Students open this hatch at the back of a small robot to reach a USB socket and the wiring bay. Datum: middle of the hinge axis, y rearward, z up, mm.
- Hinge: a fixed bar 4.6 in diameter to x ±16.4. Beyond each end is a 3 mm spacer, 5 long, held by a screw head. The hatch must fold down 180 degrees.
- To cover: the bay, x ±16.8 up to z 15.4; the USB window, x ±8, z 22.7 to 37.1; and the rear edge of the lid, at y −2.3, top z 48.4.
- Waist, z −2.3 to 15.4: rear face y −2.8. A web from it carries the hinge bar, at z −2.3 to −0.3.
- Chest's rear face, above that: y −2.3. Cable sleeves of 5.4 leave it at x ±16.4, z 34.8 and 40.2, and must stay clear.
- Catch: a 5 mm spindle at z 41.6, with a 7.4 collar inside and a knob outside. A 2.2 lug under the knob, 6.2 from the axis, reaches 1.1 below the outer face. Seen from behind, the hatch stops it at lower left (shut) and lower right (free), 90 degrees apart.
- 50 a year.

The hatch has to be wide over the bay and narrow between the cable sleeves. It is 42.6 mm wide up to z 19.5, then tapers to a neck 22 mm wide, and so passes between them.

It is a PETG print made on its outer face, with the lip and the rim rising from it. The rim is 4.7 mm thick. Behind the panel and the catch the skin is 2.2 mm, which leaves room for the spindle's collar. At the top a 2.4 mm lip reaches 8.7 mm over the lid with 0.3 mm of air below.

The middle of the lower edge is cut away round the fixed hinge bar. That leaves two ears, each 4.6 mm long on its 5 mm spacer, so the screws can be driven tight and the hatch still turns. Their bores are 3.1 mm. Between the bar and the cut edge, z 2.3 to 5, a slit 2.7 mm high stays open to the bay. It is too low for a finger, but the bay is to be covered, so this is a miss. The cut edge must come down to z 2.7 (`HATCH_NOTCH`). That leaves a running gap of 0.4 mm above the bar and, with the hatch folded down, below the web.

The spindle's hole is 5.3 mm. An arc-shaped groove, 2.6 mm wide and 1.3 mm deep, guides the knob's lug and stops it at both ends. It leaves 0.9 mm of skin.

The model, in CadQuery:

```python
"""Hatch."""

import math
import cadquery as cq

FIT = 0.2
GAP = 0.3
LEAD_IN = 0.3
HEAD_PLAY = 0.1
RIM = 1.2
PIVOT_BORE = 3.1
HINGE_SPACER = 5
WALL = 2
CHEST_BACK = 35
LID_Z = 156.3
LID_TOP = LID_Z + WALL
HINGE_Y = 37.3
HINGE_Z = 109.9
HINGE_X = 16.4
HATCH_R, HATCH_NOTCH, HATCH_RAMP, HATCH_SKIN = 2.7, 5, 13, 2.2
HATCH_X = HINGE_X + HINGE_SPACER - HEAD_PLAY
HATCH_IN = CHEST_BACK + GAP - HINGE_Y
HATCH_SHOULDER, HATCH_NECK, NECK_X, LIP_T, LIP_Y = 19.5, 38.5, 11, 2.4, -11
LIP_Z = LID_TOP + GAP - HINGE_Z
HATCH_PANEL = [(15, 16), (7.6, 34), (-7.6, 34), (-15, 16)]
CATCH_Z = 151.5
SPINDLE_D = 5
CATCH_TURN, STOP_R, STOP_D, STOP_H, STOP_FROM = 90, 6.2, 2.2, 1.1, 225  # a lug under the knob runs in a groove of the hatch, from shut to free


def block(xs, ys, zs):
    """A box between two values of x, of y and of z."""
    size = [abs(b - a) for a, b in (xs, ys, zs)]
    return cq.Workplane("XY", origin=(min(xs), min(ys), min(zs))).box(*size, centered=False)


def both(half):
    return -half, half


def prism(axis, span, corners):
    """An outline drawn across an axis, extruded along it over the span."""
    plane, sign = {"x": ("YZ", 1), "y": ("XZ", -1)}[axis]
    return (
        cq.Workplane(plane)
        .workplane(offset=sign * span[0])
        .polyline(corners)
        .close()
        .extrude(sign * (span[1] - span[0]))
    )


def bore(at, way, d, depth, lead=LEAD_IN):
    """A hole from a face inward, with a lead-in at its mouth."""
    mouth = cq.Solid.makeCone(d / 2 + lead, d / 2, lead, cq.Vector(*at), cq.Vector(*way))
    return cq.Workplane(cq.Plane(origin=at, normal=way)).circle(d / 2).extrude(depth).union(mouth)


def stop_groove():
    """The curved slot that the lug runs in."""
    play = math.degrees(FIT / STOP_R)
    start = math.radians(STOP_FROM + play)
    end = math.radians(STOP_FROM + CATCH_TURN - play)
    middle = (start + end) / 2
    r = STOP_D / 2 + FIT

    def polar(radius, angle, along=0):
        return (
            radius * math.cos(angle) - along * math.sin(angle),
            radius * math.sin(angle) + along * math.cos(angle),
        )

    return (
        cq.Workplane(cq.Plane(origin=(0, HATCH_R, CATCH_Z - HINGE_Z), xDir=(-1, 0, 0), normal=(0, 1, 0)))
        .moveTo(*polar(STOP_R + r, start))
        .threePointArc(polar(STOP_R + r, middle), polar(STOP_R + r, end))
        .threePointArc(polar(STOP_R, end, r), polar(STOP_R - r, end))
        .threePointArc(polar(STOP_R - r, middle), polar(STOP_R - r, start))
        .threePointArc(polar(STOP_R, start, -r), polar(STOP_R + r, start))
        .close()
        .extrude(-STOP_H - FIT)
    )


def make_hatch():
    top, skin = LIP_Z + LIP_T, HATCH_R - HATCH_SKIN
    half = [(HATCH_X, 0), (HATCH_X, HATCH_SHOULDER), (NECK_X, HATCH_NECK), (NECK_X, top)]
    notch = [
        (HATCH_R, -HATCH_R),
        (HATCH_R, HATCH_NOTCH),
        (HATCH_R - RIM, HATCH_NOTCH),
        (HATCH_IN, HATCH_RAMP),
        (-HATCH_R, HATCH_RAMP),
        (-HATCH_R, -HATCH_R),
    ]
    hatch = (
        prism("y", (HATCH_IN, HATCH_R), half + [(-x, z) for x, z in reversed(half)])
        .union(cq.Workplane("YZ").circle(HATCH_R).extrude(HATCH_X, both=True))
        .union(block(both(NECK_X), (LIP_Y, HATCH_IN), (LIP_Z, top)))
        .cut(prism("x", both(HINGE_X + GAP), notch))
        .cut(prism("y", (HATCH_IN, skin), HATCH_PANEL))
        .cut(block(both(NECK_X - RIM), (HATCH_IN, skin), (HATCH_NECK - 2, LIP_Z)))
        .cut(bore((0, skin, CATCH_Z - HINGE_Z), (0, 1, 0), SPINDLE_D + GAP, HATCH_SKIN))
        .cut(stop_groove())
    )
    for s in (1, -1):
        hatch = hatch.cut(bore((s * HATCH_X, 0, 0), (-s, 0, 0), PIVOT_BORE, HATCH_X - HINGE_X))
    return hatch


result = make_hatch()
```
